A refrigerator door that swings 135 degrees needs a fixed stop, which our fitters can move to the other side when they rehang it. It stands in a box rail 40 mm high with 3 mm walls, through a hexagonal hole 13.2 mm across flats in the upper wall, with flats to front and rear, and an 8.2 mm round hole in the lower. Measured up from the rail's top, a steel plate under the door sweeps past between 11 and 15 mm, with the door itself directly above; at full swing the plate's edge lies 5.5 mm from the door's pivot, which is 24 mm ahead of the post, at 30 degrees to the line joining them, and mirrored for the other hand. Someone leaning on the handle presses the edge on the post with 1,700 N, a slot 17 mm wide in the grille surrounds it, and we need 1,000 a year.

Hexagon bar, 13 mm across flats, gives the plate's edge a flat to land on: 24 x sin 30 - 6.5 = 5.5 mm from the pivot. The matching flat on the other side serves the opposite hand. The same flats key the post in the rail, so nothing has to be milled.

The hexagon runs 37 mm down and stands on the lower wall. A 13 mm stub, threaded M8, passes through for a lock nut. The nut clamps only that 3 mm wall, so it can't squeeze the box together.

Above the rail it stands 14.2 mm. That meets 3.2 mm of the plate's thickness and stays 0.8 mm below the door.

Bending at the upper wall is 1,700 x 14 / 264 = 90 MPa. C45 leaves a wide margin, because a door thrown open hits harder than a steady lean. The bar is sawn, turned and threaded at one end, and zinc-plated.

CAD program (build123d, mm):

```python
"""Stop post. Stands on the rail's lower wall, where an M8 nut draws its hexagon down."""

from build123d import *

RAIL_H = 40
RAIL_T = 3
PIN_D = 8
COLLAR_AF = 13
STUB_L = 13
SHANK_L = RAIL_H - RAIL_T
POST_H = 14.2


def hexagon(flats, z):
    with BuildPart() as p:
        with BuildSketch(Plane.XY.offset(z[0])):
            RegularPolygon(flats / 2, 6, major_radius=False)
        extrude(amount=z[1] - z[0])
    return p.part


def turned(profile):
    """Points (radius, z) revolved about z."""
    with BuildPart() as p:
        with BuildSketch(Plane.XZ):
            Polygon(*profile, align=None)
        revolve(axis=Axis.Z)
    return p.part


height = POST_H

stub, end = PIN_D / 2, -SHANK_L - STUB_L
with BuildPart() as p:
    add(turned([(0, end), (stub - 0.8, end), (stub, end + 0.8), (stub, -SHANK_L), (0, -SHANK_L)]))
    add(hexagon(COLLAR_AF, (-SHANK_L, height)))

result = p.part
```
